To keep a bag in the middle of its gripper, the two jaws must open and shut together. Their parallel shafts are 440 mm apart and carry cranks of 45 mm radius, one pointing down and one up, whose pin centres stay 431.4 mm apart while the jaws swing 45° in opposite directions. The member that joins them turns on 12 mm pins in bushes of 14 mm outside diameter and 10 mm length, and the pins leave 10 mm for it beside the cranks. Should one air cylinder fail, it carries 3.8 kN in push or pull; hands and sacks come near it.

Push and pull along one line call for a straight bar with an eye at each end. It is laser-cut from 10 mm S235, which fills the width that the pins leave and equals the bushes' length.

The bar is 20 mm wide. In push, its 431 mm length buckles sideways at about 18 kN, nearly five times the load. The eyes are 28 mm across, so 7 mm of steel stays on either side of the 14 mm hole; 3.8 kN on that 140 mm² is 27 MPa, the highest mean pull stress of any section. At the hole's edge it peaks at roughly three times that, about 80 MPa, still well below the 235 MPa at which the steel yields.

The distance between the eyes sets how well the jaws match, so both holes are reamed for their bushes, 431.4 mm apart, with a 0.5 mm lead-in on the side they are pressed from. The outline is brushed to take the sharp edge off, and the link is painted.

The model, in build123d:

```python
"""Jaw link."""

import math
from collections import Counter
from build123d import *

CUT = Mode.SUBTRACT
UP = (0, 0, 1)
FORE = (1, 0, 0)
LEFT = (0, 1, 0)
SIDES = (-1, 1)


def polar(radius, angle):
    return radius * math.cos(math.radians(angle)), radius * math.sin(math.radians(angle))


JAW_SWING = 45
CLEAR = {3: 3.4, 4: 4.5, 5: 5.5, 6: 6.6, 8: 9, 10: 11, 12: 13.5, 20: 22}
LEAD_IN = 0.5
BRUSH_BREAK = 0.3
HOOD_Z = 1275
WRIST_DROP = 29
MOUNT_T = 10
MOUNT_TOP = HOOD_Z - WRIST_DROP
SPAR = 40
SPAR_TOP = MOUNT_TOP - MOUNT_T
HINGE_Y = 220
PILLOW_H = 28
HINGE_Z = SPAR_TOP - SPAR - PILLOW_H
EYE_T = 10
EYE_R = 14
BUSH_D = 14
CRANK_R = 45
TIE_W = 20
CRANK_LEAN = math.degrees(math.asin(CRANK_R / HINGE_Y * math.cos(math.radians(JAW_SWING / 4)) ** 2))
CRANK_ANGLES = [CRANK_LEAN + s * (90 + JAW_SWING / 2) for s in SIDES]
CRANK_PINS = [(s * HINGE_Y + polar(CRANK_R, a)[0], HINGE_Z + polar(CRANK_R, a)[1]) for s, a in zip(SIDES, CRANK_ANGLES)]
TIE_L = math.dist(*CRANK_PINS)


def facing(at, way, x=None):
    """A place whose z points that way."""
    return Plane(at, x or (LEFT if abs(way[0]) > 0.9 else FORE), way).location


def through(d, points):
    with Locations(*points):
        Hole(d / 2)


def led_in(d, points, z, way=UP):
    """Chamfers the mouths of fitting holes, in the face at z that looks that way."""
    with Locations(*[facing((x, y, z), way) for x, y in points]):
        Cone(d / 2, d / 2 + LEAD_IN, LEAD_IN, align=(Align.CENTER, Align.CENTER, Align.MAX), mode=CUT)


def brush_edges(t):
    """Breaks the cut edges on both faces of a sheet of thickness t, but for those of screw holes and bend reliefs."""
    skins = faces().filter_by(lambda face: all(abs(edge.length - t) > 0.001 for edge in face.edges()))
    rims = Counter(edge for face in skins for edge in face.edges())
    small = lambda edge: edge.length < (math.pi * CLEAR[10] if edge.is_closed else 6)
    chamfer([edge for edge, count in rims.items() if count == 1 and not small(edge)], BRUSH_BREAK)


TIE_EYES = [(0, 0), (TIE_L, 0)]

with BuildPart() as link:
    with BuildSketch():
        Rectangle(TIE_L, TIE_W, align=(Align.MIN, Align.CENTER))
        with Locations(*TIE_EYES):
            Circle(EYE_R)
    extrude(amount=EYE_T)
    brush_edges(EYE_T)
    through(BUSH_D, TIE_EYES)
    led_in(BUSH_D, TIE_EYES, EYE_T)

result = link.part
```
